This housing carries the gears of a floor robot's side brush and guides the brush's shaft; heights are from the floor, positions from the brush axis. It hangs on three posts with tops at 23 mm, at (-20, 0) and (43.5, ±12.5), takes ST2.2 screws, and reaches down through a 29.5 mm hole in the chassis to a brush hub 23 mm across, whose rim and 9.4 mm middle boss both end at 9.8 mm. Inside run an acetal output wheel of 28.6 mm diameter, with a journal tapering from 7.1 mm at 18.6 to 6.9 mm at 10, an idler of 29.3 mm diameter on a 1.5 mm steel pin at x = 16.5, whose foot is at 16 mm, and a motor pinion at x = 32.9, all under a flat lid at 25.2 mm; the brush turns at 150 rpm with up to 0.15 N m among hair and grit, and 200,000 are needed yearly.

The case is also the bearing, so its material has to run against acetal. Injection-moulded PA6 does that without a separate bush.

- The bearing is a tube 10.8 mm across and 8.2 mm long. Its bore tapers with the mould's draft from 7.3 mm, as the journal does, so the clearance stays 0.2 mm all the way. The gear pushes with 0.15 N m / 14 mm = 11 N, under 0.2 N/mm² averaged over the bore.
- A 29 mm ring round the tube fills the chassis hole and ends 0.5 mm above the brush hub's rim. It is 25.8 mm wide inside and the hub 23 mm across, so hair still has a way in about 1.6 mm wide there. The narrow way is the next one, to the journal: the tube ends 0.5 mm above the hub's middle boss.
- The outline is a taut line round the three axes, with 1.5 mm walls that clear the wheels by about 0.6 mm.
- The idler's pin is pressed into a 1.48 mm hole, in a boss that lengthens its seat to 2.5 mm.
- Three ears, 2.2 mm thick, rest on the posts. The open top lets everything drop in from one side.

The model, in build123d:

```python
"""Side case. Its ring shows through the chassis round the brush's hub."""

from itertools import accumulate
from math import acos, cos, degrees, radians, sin
from build123d import *

CUT = Mode.SUBTRACT
O = (0, 0)
DRAFT = 0.6  # on deep walls and ribs
CLEAR_22 = 2.4
HUB_Z = 7
RING_D = 29
SIDE_STAGES = [(0.5, 56, 10), (0.4, 72, 10)]
SIDE_AXES = [0, *accumulate(m * (a + b) / 2 for m, a, b in SIDE_STAGES)]
SIDE_CASE_Z = 17
SIDE_EAR_Z = 23
SIDE_LID_Z = (25.2, 26.8)
SIDE_EARS = [(-20, 0), (43.5, -12.5), (43.5, 12.5)]


def polar(r, angle, centre=O):
    return centre[0] + r * cos(radians(angle)), centre[1] + r * sin(radians(angle))


def discs(d, *spots):
    with BuildSketch() as sketch:
        with Locations(*(spots or [O])):
            Circle(d / 2)
    return sketch.sketch


def outline(*corners, r=0):
    """A closed figure; a corner marked "arc" is a point on the arc between its neighbours."""
    rows = zip([corners[-1], *corners], corners, [*corners[1:], corners[0]])
    edges = [Edge.make_three_point_arc(a, b[:2], c) if "arc" in b else Edge.make_line(b, c) for a, b, c in rows if "arc" not in c]
    with BuildSketch() as sketch:
        make_face(edges)
        if r:
            fillet(sketch.vertices(), r)
    return sketch.sketch


def slot(a, b, d):
    with BuildSketch() as sketch:
        SlotCenterPoint(((a[0] + b[0]) / 2, (a[1] + b[1]) / 2), b, d)
    return sketch.sketch


def hull(*circles):
    """The taut line round circles (x, r) that lie along the x axis."""
    leans = [degrees(acos((r0 - r1) / (x1 - x0))) for (x0, r0), (x1, r1) in zip(circles, circles[1:])]
    upper = []
    for (x, r), a, b in zip(circles, [None, *leans], [*leans, None]):
        arc = [(*polar(r, (a + b) / 2, (x, 0)), "arc")] if a and b else []
        upper += [*([polar(r, a, (x, 0))] if a else []), *arc, *([polar(r, b, (x, 0))] if b else [])]
    lower = [(p[0], -p[1], *p[2:]) for p in reversed(upper)]
    return outline(*upper, (sum(circles[-1]), 0, "arc"), *lower, (circles[0][0] - circles[0][1], 0, "arc"))


def prism(sketch, start, end, draft=DRAFT, plane=Plane.XY):
    """The sketch extruded from level start to level end, narrowing by draft on the way."""
    solids = []
    for face in sketch.faces():
        solid = Solid.extrude(face, (0, 0, end - start))
        if draft:
            sides = [side for side in solid.faces() if abs(side.normal_at().Z) < 0.5]
            solid = solid.draft(sides, Plane.XY, draft if end > start else -draft)
        solids.append(plane.offset(start).location * solid)
    return solids[0] if len(solids) == 1 else Part(solids)


def pad(sketch, start, end, draft=DRAFT, plane=Plane.XY):
    add(prism(sketch, start, end, draft, plane).solids())


def pocket(sketch, start, end, draft=DRAFT, plane=Plane.XY):
    add(prism(sketch, start, end, draft, plane).solids(), mode=CUT)


def holes(d, spots, start, end, plane=Plane.XY):
    pocket(discs(d, *spots), start, end, 0, plane)


def side_plan(inset=0):
    return hull(*[(x, r - inset) for x, r in zip(SIDE_AXES, (16.4, 16.8, 13))])


def side_ears():
    return Sketch() + [slot(spot, (0.8 * spot[0] + 4 * (spot[0] > 0), 0.7 * spot[1]), 6) for spot in SIDE_EARS]


top = SIDE_LID_Z[0]
with BuildPart() as case:
    pad(side_plan(), top, SIDE_CASE_Z)
    pad(side_ears(), top, SIDE_EAR_Z, 0)
    pocket(side_plan(1.5), top, SIDE_CASE_Z + 1.5)
    pad(discs(RING_D), SIDE_CASE_Z, HUB_Z + 3.3)
    pocket(discs(RING_D - 3.2), HUB_Z + 3.3, SIDE_CASE_Z)
    pad(discs(10.8), SIDE_CASE_Z, HUB_Z + 3.3)  # plain bearing of the output
    pocket(discs(7.3), SIDE_CASE_Z + 1.5, HUB_Z + 3)
    pad(discs(4.6, (SIDE_AXES[1], 0)), SIDE_CASE_Z, SIDE_CASE_Z - 2, 0)
    holes(1.48, [(SIDE_AXES[1], 0)], SIDE_CASE_Z - 1, top)
    holes(CLEAR_22, SIDE_EARS, SIDE_EAR_Z, top)

result = case.part
```
